In a plate shear the lower blade's holder is shifted by up to 1 mm to even out the blade gap, and we need the fixed abutment for its adjusting bolts. With x from mid-length, y rearward from the cut line and z up from the table it stands on, the 2600 mm long holder has its front face at y −56 and a lip above, underside at z 67 and reaching to y −104, that needs support under clamping feet of 22.6 kN each. Twelve M16 push bolts at x ±51 to ±1071 and twelve M16 pull bolts at x ±153 to ±1173, in steps of 204 at z 35, hold it against 110 kN of side thrust from about 229 mm of blade; a socket must reach thirteen M12 nuts, 204 apart at z 40, that stand 10.8 mm off the holder; 60 a year are needed.

A sawn S235 bar, 35 × 67 × 2600 mm, is welded to the table. Its height brings it up under the holder's lip, so the bar is sawn 2 mm higher and its top milled to size after welding; a sawn top would rock the holder. Its rear face at y −60 leaves a 4 mm gap, enough for the 1 mm of adjustment.

If only the 229 mm of strip opposite the cut took the thrust, 110 kN × 35 mm would bend its root to 82 MPa, so 35 mm is thick enough. The weld there is a 10 mm fillet in front and a groove 10 mm deep behind, milled flush to keep the gap clear. The thrust pulls on the groove, which carries 56 MPa over a lever of 30 mm. The 35 mm thickness also gives the push bolts over two diameters of thread. The pull bolts screw into the holder, so their holes here are plain, 17.5 mm.

The blade nuts are taller than the gap and stand into the strip. Thirteen 38 mm holes make room for them and for a socket. The M16 holes sit 51 mm to either side of these, which leaves 23 mm of steel between. All holes are made after welding, so shrinkage does not move them.

The part in OpenSCAD (millimetres):

```openscad
// Adjusting strip. x = 0 is mid-length, y = 0 its front face (95 mm in front of the cut line)
// and z = 0 the table's top. TABLE_TOP, BLADE_SCREW_Z and ADJUST_Z are heights above the floor.

$fn = 96;
eps = 0.1;

SIDES = [-1, 1];  // left, right

// Evenly spaced places about a middle.
function row(count, pitch, middle = 0) =
    [for (k = [0 : count - 1]) middle + pitch * (k - (count - 1) / 2)];

TABLE_TOP = 730;
BLADE_L = 2600;
BLADE_H = 80;
BLADE_XS = row(13, 204);
BLADE_SCREW_Z = TABLE_TOP + BLADE_H / 2;
LIP_T = 13;
STRIP_T = 35;
STRIP_H = BLADE_H - LIP_T;
STRIP_HOLE = 38;
ADJUST_Z = 765;
PUSH_XS = [for (x = row(6, 204, 561), s = SIDES) s * x];
PULL_XS = [for (x = row(6, 204, 663), s = SIDES) s * x];
PUSH_THREAD = 16;   // M16, plain at the thread's diameter
PULL_CLEAR = 17.5;  // clearance for M16

// Holes through the strip's thickness, along y.
module drill(xs, z, diameter) {
    for (x = xs)
        translate([x, -eps, z])
            rotate([-90, 0, 0])
                cylinder(d = diameter, h = STRIP_T + 2 * eps);
}

difference() {
    translate([-BLADE_L / 2, 0, 0])
        cube([BLADE_L, STRIP_T, STRIP_H]);
    drill(BLADE_XS, BLADE_SCREW_Z - TABLE_TOP, STRIP_HOLE);
    drill(PUSH_XS, ADJUST_Z - TABLE_TOP, PUSH_THREAD);
    drill(PULL_XS, ADJUST_Z - TABLE_TOP, PULL_CLEAR);
}
```
